- Carries a servo motor's pinion, rotor, brake hub and resolver; 5,000 rpm, 9.6 N m peak, both ways.
- Datum: motor's mounting face z = 0; z rearwards.
- Pinion, pressed on: z −53 to −31; bore 8, widened to 10 over the last 6.5, with a 0.9 chamfer at that mouth. At z = −45.75: 1,250 N round, 485 N radially, 456 N axially, reversing.
- Seal lip, in oil: diameter 15, z −24 to −17.
- Front bearing: bore 17, z −7 to 5, takes thrust both ways.
- Rotor core and end rings: 19 H7, z 17.25 to 103.25, no key.
- Brake hub: 16 H7, z 106.5 to 118.5, key 5 × 5 × 10; 5.7 N m.
- Rear bearing: bore 12, z 146 to 156.
- Sleeve and resolver: bore 9.5, z 156 to 177, key 3 × 3 × 10; then an M8 × 1 nut, 4 high.
- Yearly need: 5,000.

Everything slides on from one end or the other, so the shaft steps down both ways from a 21.5 collar. The collar's front face stops the front bearing; a circlip groove of 16.2 holds the other side.

Outside the pinion, the bending stress is highest at the shoulder behind it: 21.3 N m on 10 mm, or 217 MPa. That calls for 42CrMo4, a 0.8 root radius, and hardening from there to the seal land, which also resists the lip.

The core seat is 19.035, so in an H7 bore it is at least 0.0095 tight and carries the torque without a key. The hub seat is 16.03, and the bearing seats are 0.005 over size. Shallow ramps lead the rings on.

The seal slides on over the front edge of its land. With a 0.3 chamfer that edge would start at 14.4, where a lip for a 15 shaft needs 13 or less, or the edge can cut it. So this chamfer is 1 deep at 20° to the axis, and 2.75 long. It ends at z −28.25, clear of the seal, and leaves the pinion a flat shoulder from 11.8 to 13.

The bar is turned, both keyseats are cut on one side, and the seats are ground between 60° centres so that they run true to each other. Overall length is 234.5.

The model, in CadQuery:

```python
"""Shaft."""

import math
import cadquery as cq

LEAD_IN = 0.5  # half the length of a shallow ramp; the rear bearing's seat also ends this far before the sleeve
EDGE = 0.3  # chamfer of small edges
FLANGE_THICK = 9
SEAL_BORE = 15
SEAL_CHAMFER, SEAL_CHAMFER_ANGLE = 1, 20  # depth, and angle to the axis, of the chamfer that leads the seal's lip on
FLANGE_FLOOR = 4.8
HOUSING_AT, HOUSING_LENGTH = FLANGE_THICK, 106
REAR_AT, REAR_LENGTH = HOUSING_AT + HOUSING_LENGTH, 50
STEP = 43
RESOLVER_SEAT = 4
TIP_AT = -53
PINION_LENGTH = 22
PINION_BORE = 8
HEEL_D, HEEL_LENGTH, HEEL_ROUND, PINION_PRESS = 10, 6, 0.8, 0.02  # under the pinion's rear end the stub is thicker, to bear the teeth's bending
PINION_AT = TIP_AT + PINION_LENGTH
FRONT_BEARING, REAR_BEARING = (17, 40, 12, 24.4), (12, 32, 10, 18.4)
BEARING_PROUD = 0.2  # the front bearing stands this far out of its bore in the motor's flange
PLATE_AT = FLANGE_FLOOR + BEARING_PROUD
FRONT_BEARING_AT = PLATE_AT - FRONT_BEARING[2]
WAVE_HEIGHT = 1.6
SHIM = 0.4
CIRCLIP_GROOVE_D = 16.2
CIRCLIP_GROOVE = 1.1
SHEETS = 210
SHEET = 0.35
STACK_AT = 23.5
STACK = SHEETS * SHEET
CORE_BORE = 19
CORE_LENGTH = 76
CORE_AT = STACK_AT + (STACK - CORE_LENGTH) / 2
BALANCE_WIDTH = 5
HUB_BORE = 16
HUB_LENGTH = 12
HUB_AT = 106.5
KEY = 5
KEY_LENGTH = 10
KEYSEAT = 3
RESOLVER_BORE = 9.5
RESOLVER_AT = REAR_AT + REAR_LENGTH - RESOLVER_SEAT
RESOLVER_KEY = 3
RESOLVER_KEYSEAT = 1.8
NUT_THREAD = 8
REAR_BEARING_AT = REAR_AT + STEP - SHIM - WAVE_HEIGHT - REAR_BEARING[2]
SLEEVE_AT = REAR_BEARING_AT + REAR_BEARING[2]
PRESS, BEARING_FIT, SLIP = 0.03, 0.005, 0.03  # the bearings' seats lie in the middle of k5
CORE_SHRINK = 0.035  # in an H7 bore; this fit alone takes the torque from the core
SHAFT_END = 181.5
SHAFT_STEPS = {
    "stub": (PINION_AT - HEEL_LENGTH, PINION_BORE + PINION_PRESS),
    "heel": (PINION_AT, HEEL_D + PINION_PRESS),
    "seal land": (FRONT_BEARING_AT - 3.5, SEAL_BORE),
    "front seat": (PLATE_AT, FRONT_BEARING[0] + BEARING_FIT),
    "collar": (CORE_AT - BALANCE_WIDTH, 21.5),
    "core seat": (CORE_AT + CORE_LENGTH + BALANCE_WIDTH + 1, CORE_BORE + CORE_SHRINK),
    "core lead": (HUB_AT, CORE_BORE - 0.4),
    "hub seat": (HUB_AT + HUB_LENGTH + 1, HUB_BORE + PRESS),
    "brake neck": (REAR_BEARING_AT, HUB_BORE - 0.2),
    "rear seat": (SLEEVE_AT - LEAD_IN, REAR_BEARING[0] + BEARING_FIT),
    "resolver seat": (RESOLVER_AT + 13, RESOLVER_BORE - SLIP),
    "thread": (SHAFT_END, NUT_THREAD),
}
SHAFT_ROUND, RELIEF_D, RELIEF, CENTRE_D = 0.4, 6.6, 2, 4.2


def taper(length, angle):
    return length * math.tan(math.radians(angle))


def half_section(points):
    """The half section of a round piece, from corners (radius, z) or (radius, z, rounding)."""
    corners = [p[:2] for p in points]
    section = cq.Sketch().polygon([*corners, corners[0]])
    for r, z, *rounding in points:
        if rounding:
            section = section.reset().vertices(cq.selectors.NearestToPointSelector((r, z, 0))).fillet(rounding[0])
    return section.reset()


def shaft_corners():
    """(radius, station) from the pinion's end to the rear: every step but the shallow ones has a chamfer, and a radius at its root."""
    steps = list(SHAFT_STEPS.values())
    corners = [(steps[0][1] / 2 - EDGE, TIP_AT), (steps[0][1] / 2, TIP_AT + EDGE)]
    for (z, d), (_, next_d) in zip(steps, steps[1:]):
        low, high, way = min(d, next_d) / 2, max(d, next_d) / 2, 1 if next_d > d else -1
        if high - low < 2 * SHAFT_ROUND:
            step = [(low, z - way * LEAD_IN * 2), (high, z)]  # a shallow ramp leads the ring on
        else:
            depth, run = (SEAL_CHAMFER, SEAL_CHAMFER / taper(1, SEAL_CHAMFER_ANGLE)) if z == PINION_AT else (EDGE, EDGE)
            step = [(low, z, HEEL_ROUND if z == PINION_AT else SHAFT_ROUND), (high - depth, z), (high, z + way * run)]
        corners += step[::way]
    return corners + [(NUT_THREAD / 2, SHAFT_END - 2 * EDGE), (NUT_THREAD / 2 - 2 * EDGE, SHAFT_END)]


RELIEF_AT = SHAFT_STEPS["resolver seat"][0]
KEY_AT, RESOLVER_KEY_AT = HUB_AT + HUB_LENGTH / 2, (RESOLVER_AT + RELIEF_AT) / 2
KEY_FLOOR, RESOLVER_KEY_FLOOR = HUB_BORE / 2 - KEYSEAT, RESOLVER_BORE / 2 - RESOLVER_KEYSEAT
CENTRE_DEPTH = taper(CENTRE_D / 2, 60)  # 60 degree centres

section = half_section([(0, TIP_AT + CENTRE_DEPTH), (CENTRE_D / 2, TIP_AT), *shaft_corners(), (CENTRE_D / 2, SHAFT_END), (0, SHAFT_END - CENTRE_DEPTH)])
shaft = cq.Workplane("XZ").placeSketch(section).revolve(360, (0, 0, 0), (0, 1, 0))

for z, d, width in ((FRONT_BEARING_AT - CIRCLIP_GROOVE, CIRCLIP_GROOVE_D, CIRCLIP_GROOVE), (RELIEF_AT, RELIEF_D, RELIEF)):
    shaft = shaft.cut(cq.Workplane("XY", origin=(0, 0, z)).circle(CORE_BORE / 2).circle(d / 2).extrude(width))

for floor, z, key in ((KEY_FLOOR, KEY_AT, KEY), (RESOLVER_KEY_FLOOR, RESOLVER_KEY_AT, RESOLVER_KEY)):
    seat = cq.Plane(origin=(floor, 0, z), xDir=(0, 0, 1), normal=(1, 0, 0))
    shaft = shaft.cut(cq.Workplane(seat).slot2D(KEY_LENGTH, key).extrude(key))

result = shaft
```
